- Job: the deck in a stacker's nose to which two castors and the sprung drive unit's four posts are fixed.
- Datum: the steering axis; f forward, y across. The underside is 155 mm above the floor, the castors' height.
- Castors at f = -37, y = ±245: four M8 screws each, 60 apart along f and 80 along y. The wheels trail 38 mm behind their swivels, and swing all round. Normally 2.3 kN each, 6 kN if one carries all.
- Posts of 44.45 mm diameter stand on top at f = ±105, y = ±130, and pull up with 1.6 kN each.
- The drive unit turns through the deck and sweeps a radius of 130 mm.
- Neighbours: bulkhead at f = -150; nose plate, 220 wide, at f = 213; side walls at y = ±358 by the bulkhead, ±349 at f = 113.
- Cables rise at f = 183, y = ±300. Charging leads need about 120 × 30 mm behind the nose plate's middle.
- 200 a year.

A flat plate does all of this, plasma-cut from 15.88 mm S355 and tapped M8 for the castors, so no nuts are needed on top. The worst case is one castor at 6 kN with its wheel swung inward: the swivel is 109 mm from the side wall, and the wheel stands 38 mm further in, at 147 mm. Taken as a strip 200 mm wide held at the wall, that is 882 N m / 8,400 mm³ = 105 MPa, under a third of the steel's yield of 355.

The well is 284 mm across: 12 mm clear of the turning drive unit, and still 3 mm short of the posts' feet, so each post has its whole foot on the plate.

Ahead of f = 113 the edges slope in towards the nose plate. That leaves the front corners open for the rising cables. A notch 130 mm wide and 35 deep in the front edge clears the charging leads and leaves 45 mm on each side of it to weld to the nose plate.

CAD program (build123d, mm):

```python
"""Castor deck. x runs backward and the steering axis is at x = -632, so f = -632 - x; z = 0 is the underside."""

import math
from build123d import *

T8 = 7.94
T16 = 15.88
SIDES = (-1, 1)
REAR = -250
HALF = 378
TAPER = 2
WALL = 4
SKIRT_X = -857.2
BULKHEAD_X = -482
NOSE_X = SKIRT_X + WALL
SIDE_FRONT = -745
WELL_D = 284
CASTOR = (-595, 245)
CASTOR_HOLES = (60, 80)
DRIVE_X = -632


def cos(degrees):
    return math.cos(math.radians(degrees))


def tan(degrees):
    return math.tan(math.radians(degrees))


def half_width(x, inset=0):
    """Half the housing's width at x, so far inside the hood's skin."""
    return HALF - inset / cos(TAPER) + (x - REAR) * tan(TAPER)


def grid(dx, dy, x=0, y=0):
    return [(x + a * dx / 2, y + b * dy / 2) for a in SIDES for b in SIDES]


def contour(*corners):
    """A flat face through corners (x, y), or (x, y, radius) where they are rounded."""
    runs = []
    for k, corner in enumerate(corners):
        here = Vector(*corner[:2])
        back, on = ((Vector(*c[:2]) - here).normalized() for c in (corners[k - 1], corners[(k + 1) % len(corners)]))
        if len(corner) > 2:
            half = math.acos(back.dot(on)) / 2
            reach, rise = corner[2] / math.tan(half), corner[2] / math.sin(half) - corner[2]
            runs.append((here + back * reach, here + (back + on).normalized() * rise, here + on * reach))
        else:
            runs.append((here,))
    edges = []
    for run, after in zip(runs, runs[1:] + runs[:1]):
        if len(run) > 1:
            edges.append(Edge.make_three_point_arc(*run))
        edges.append(Edge.make_line(run[-1], after[0]))
    face = Face(Wire(edges))
    return face if face.normal_at().Z > 0 else -face


def about_x(*corners):
    return [*corners, *((c[0], -c[1], *c[2:]) for c in corners[::-1] if c[1])]


def holes(d, spots):
    """Round holes in the sketch at hand."""
    with Locations(*spots):
        Circle(d / 2, mode=Mode.SUBTRACT)


def window(x, y, width, height, radius):
    with Locations((x, y)):
        RectangleRounded(width, height, radius, mode=Mode.SUBTRACT)


INNER = WALL + T8  # from the hood's skin to the inside of the side walls

with BuildPart() as deck:
    with BuildSketch():
        add(contour(*about_x((NOSE_X + T8, 235), (SIDE_FRONT - 35, 290), (SIDE_FRONT, half_width(SIDE_FRONT, INNER)), (BULKHEAD_X, half_width(BULKHEAD_X, INNER)))))
        holes(WELL_D, [(DRIVE_X, 0)])
        window(NOSE_X + T8, 0, 70, 130, 10)  # room for the charging leads
        holes(8, [spot for s in SIDES for spot in grid(*CASTOR_HOLES, CASTOR[0], s * CASTOR[1])])
    extrude(amount=T16)

result = deck.part
```
